A cover is wanted for the lower part of a robot's thumb, over its servo and frame. Datum: the knuckle pivot, as (x toward the thumb's back, z toward its tip) in mm. The servo fills x from -11.5 to 1 and z from -18 to -48, 12 wide. Screw heads on the frame reach x = 7.5. The cover's seat is at x = 7.7, z = -33.5, with an M2 thread. A moving rod reaches 10.1 mm to one side of the middle, and the head of the pin that holds it at the root reaches 11 mm.

The thumb turns on a root pivot at (-8, -54), and its lean to the palm changes between 54° and 27°. Nothing of the cover may come further than 5.5 mm behind that pivot, measured square to the palm's axis. The cover slides on from the tip's end before the phalanges are fitted, and the servo's lead leaves at the root. 200 a year.

The cover carries no load; it has to clear moving parts and look tidy. I make it a tube of rounded sections, open at both ends, so that it slides on and lets the lead out at the root. Nylon powder printing gives the curved hollow without a mould.

The wall is 1.2 mm. Most of the tube is about 28 mm wide outside, so the inside clears the rod by more than 2 mm; toward the knuckle it narrows and still clears it. The pin's head at the root has more than 1.5 mm. Behind the servo it leaves 2 to 4 mm.

The root is the tight place. As the thumb leans between 54° and 27°, the palm's limit sweeps across the cover's lower end, so I cut the shell 5 mm behind the pivot at both extremes. Halfway between them the corner that remains comes 5 / cos 13.5° = 5.14 mm behind it, still within the limit. Two folds run round the root.

One screw holds it. A 6.4 mm boss reaches in to the frame's seat, and a 4.2 mm counterbore takes the head, with 1.6 mm of nylon under it. The counterbore is only 1.8 mm deep from the skin, so the 2 mm head of an M2 cap screw stands 0.2 mm proud.

The part in FreeCAD (millimetres):

```python
"""Thumb shell. With two folds at its root, which is cut back to clear the palm as the thumb leans."""

import math
import FreeCAD as App
import Part
from FreeCAD import Vector

CLEAR = {2: 2.4, 2.5: 2.9, 3: 3.4, 4: 4.5, 5: 5.5, 6: 6.6, 8: 9, 10: 11}
DRIVE_PIN = (-5.6, 4.3)
THUMB_PIVOT, THUMB_ANCHOR, THUMB_ROOT, THUMB_OPEN, THUMB_FLEXION = (10, 95), (14.7, 86.2), (-8, -54), 54, 38  # with the frame's lean the first phalanx turns 65
THUMB_SPINE = 5.5
SHELL_WALL = 1.4
THUMB_SKIN = [(-62, -18, 9, -14, 14, 3.4), (-57, -18, 11.5, -15.5, 15.5, 3.2), (-53, -17, 10.6, -14, 14, 3.2), (-49, -17.5, 12, -15.5, 15.5, 3.2), (-45, -16, 10.6, -14, 14, 3.2),
              (-36, -16, 11.2, -14.5, 14.5, 3.2), (-22, -15, 10.8, -13.8, 13.8, 3.2), (-9, -14, 10, -13, 13, 3.6)]
THUMB_SHELL_SCREW, THUMB_PAD = -33.5, 2.2


def polar(r, angle, z=0):
    return Vector(r * math.cos(math.radians(angle)), r * math.sin(math.radians(angle)), z)


def fillet_in(a, b, size):
    """Two bodies joined with a blend of that size."""
    return min(a, b) - max(size - abs(a - b), 0) ** 2 / (4 * size)


def round_off(a, b, size):
    """What two bodies share, with their common edge rounded."""
    return -fillet_in(-a, -b, size)


def eased(rows, ease, level_ends):
    """The rows' figures as a function of z: straight from row to row, and eased at each."""
    slopes = [[(v - u) / (b[0] - a[0]) for u, v in zip(a[1:], b[1:])] for a, b in zip(rows, rows[1:])]
    slopes = [[0] * len(slopes[0]), *slopes, [0] * len(slopes[0])] if level_ends else [slopes[0], *slopes, slopes[-1]]

    def at(z):
        figures = [v + slope * (z - rows[0][0]) for v, slope in zip(rows[0][1:], slopes[0])]
        for row, before, after in zip(rows, slopes, slopes[1:]):
            run = round_off(z - row[0], 0, ease)
            figures = [v + run * (a - b) for v, a, b in zip(figures, after, before)]
        return figures
    return at


def closed_curve(points):
    curve = Part.BSplineCurve()
    curve.interpolate(Points=points, PeriodicFlag=True, Parameters=[float(k) for k in range(len(points) + 1)])
    return Part.Wire([curve.toShape()])


def spread(first, last, step):
    count = max(round(abs(last - first) / step), 1)
    return [first + (last - first) * k / count for k in range(count + 1)]


def shell_body(rows, wall=0, count=24):
    """A smooth body through rows of full, rounded sections; with wall, the room in it, open at both ends."""
    at, wires = eased(rows, min(b[0] - a[0] for a, b in zip(rows, rows[1:])), level_ends=False), []
    first, last = rows[0][0] - bool(wall) / 2, rows[-1][0] + bool(wall) / 2
    for z in spread(first, last, (last - first) / count):
        (x0, x1, y0, y1, fullness), points = at(z), []
        x0, x1, y0, y1 = (v + way * wall * math.hypot(1, b - a) for v, way, a, b in zip((x0, x1, y0, y1), (1, -1, 1, -1), at(z - 0.5), at(z + 0.5)))
        for angle in range(0, 360, 15):
            c, s, _ = polar(1, angle)
            out = (abs(c) ** fullness + abs(s) ** fullness) ** (-1 / fullness)
            points.append(Vector((x0 + x1 + (x1 - x0) * c * out) / 2, (y0 + y1 + (y1 - y0) * s * out) / 2, z))
        wires.append(closed_curve(points))
    return Part.makeLoft(wires, True, False, False, 8)


def turn(at, angle):
    c, s, _ = polar(1, angle)
    return at[0] * c - at[1] * s, at[0] * s + at[1] * c


def bearing(a, b):
    return math.degrees(math.atan2(b[1] - a[1], b[0] - a[0]))


def crossing(a, ra, b, rb, near):
    """Where two circles cross, nearest to a point."""
    gap = math.dist(a, b)
    swing = math.degrees(math.acos((ra * ra + gap * gap - rb * rb) / (2 * ra * gap)))
    return min((tuple(Vector(*a) + polar(ra, bearing(a, b) + way * swing))[:2] for way in (-1, 1)), key=lambda p: math.dist(p, near))


def thumb_drive_pin(flexion):
    """From the thumb's root pivot, in its frame."""
    x, z = turn(DRIVE_PIN, flexion)
    return x - THUMB_ROOT[0], z - THUMB_ROOT[1]


THUMB_ROD_L = math.dist(THUMB_ANCHOR, tuple(Vector(*THUMB_PIVOT) + Vector(*turn(thumb_drive_pin(0), -THUMB_OPEN)))[:2])


def thumb_lean(flexion):
    """How far the thumb's frame leans out from the hand's axis; its rod draws it in as the thumb bends."""
    pin = thumb_drive_pin(flexion)
    at = crossing(THUMB_PIVOT, math.hypot(*pin), THUMB_ANCHOR, THUMB_ROD_L, (100, 150))
    return bearing((0, 0), pin) - bearing(THUMB_PIVOT, at)


seat = THUMB_SPINE + THUMB_PAD
along_x = Vector(1, 0, 0)

room = shell_body(THUMB_SKIN, SHELL_WALL - 0.2, count=36)
room = room.cut(Part.makeCylinder(3.2, 10, Vector(seat, 0, THUMB_SHELL_SCREW), along_x))
part = shell_body(THUMB_SKIN, count=36).cut(room)

for lean in (thumb_lean(0), thumb_lean(THUMB_FLEXION)):
    palm = Part.makeBox(30, 40, 80, Vector(5 - THUMB_PIVOT[0] - 30, -20, -40))
    place = App.Placement(Vector(THUMB_ROOT[0], 0, THUMB_ROOT[1]), App.Rotation(Vector(0, 1, 0), -lean))
    part = part.cut(palm.transformed(place.toMatrix()))

for d, deep in ((CLEAR[2], 6), (4.2, 4.4)):
    part = part.cut(Part.makeCylinder(d / 2, deep, Vector(seat + 6 - deep, 0, THUMB_SHELL_SCREW), along_x))

result = part
Part.show(result)
```
